A driverless factory vehicle has a push handle across its rear end, and this part is the handle's straight middle. At each end it continues into a 90° weld elbow of 60.3 × 2.9 mm; the elbows' end faces are 888 mm apart. Two upright hollow posts of the same diameter meet it from below, 300 mm to each side of its middle. People push with up to 500 N, level and along the vehicle, and may do so at one elbow, 520 mm from the middle. After welding, the whole frame is heated in an oven, and the handle's air must be free to pass into both posts. We need 40 a year.

The elbows settle the section: a butt weld wants the same diameter and wall on both sides, so I take 60.3 × 2.9 mm tube in S235 and saw it square to 888 mm.

Strength is no issue. The worst push is 500 N at an elbow, 220 mm outside a post: 110 Nm on a section modulus of 7,160 mm³, or 15 MPa.

What remains is the air inside. I drill a 6 mm hole through the lower wall at each post's centre, 300 mm from the middle, so that the handle breathes into the posts. The holes end up inside the weld rings and out of sight. They also lie on the neutral axis for a level push, where they cost hardly any strength.

The part in FreeCAD (millimetres):

```python
"""Handle tube."""

import FreeCAD as App
import Part
from FreeCAD import Vector

WIDTH = 1100
TUBE_D, TUBE_WALL, ELBOW_R = 60.3, 2.9, 76  # EN 10220 tube, EN 10253 elbows
RIM_X0 = 30
VENT_D = 6
HANDLE_Y = WIDTH / 2 - RIM_X0
END_POST_Y = 300
HANDLE_L = 2 * (HANDLE_Y - ELBOW_R)

start = Vector(0, -HANDLE_L / 2, 0)
along = Vector(0, 1, 0)
outer = Part.makeCylinder(TUBE_D / 2, HANDLE_L, start, along)
bore = Part.makeCylinder(TUBE_D / 2 - TUBE_WALL, HANDLE_L, start, along)
tube = outer.cut(bore)

# Vent holes through the lower wall only
for y in (-END_POST_Y, END_POST_Y):
    vent = Part.makeCylinder(VENT_D / 2, 3 * TUBE_WALL, Vector(0, y, -TUBE_D / 2 - TUBE_WALL))
    tube = tube.cut(vent)

result = tube
Part.show(result)
```
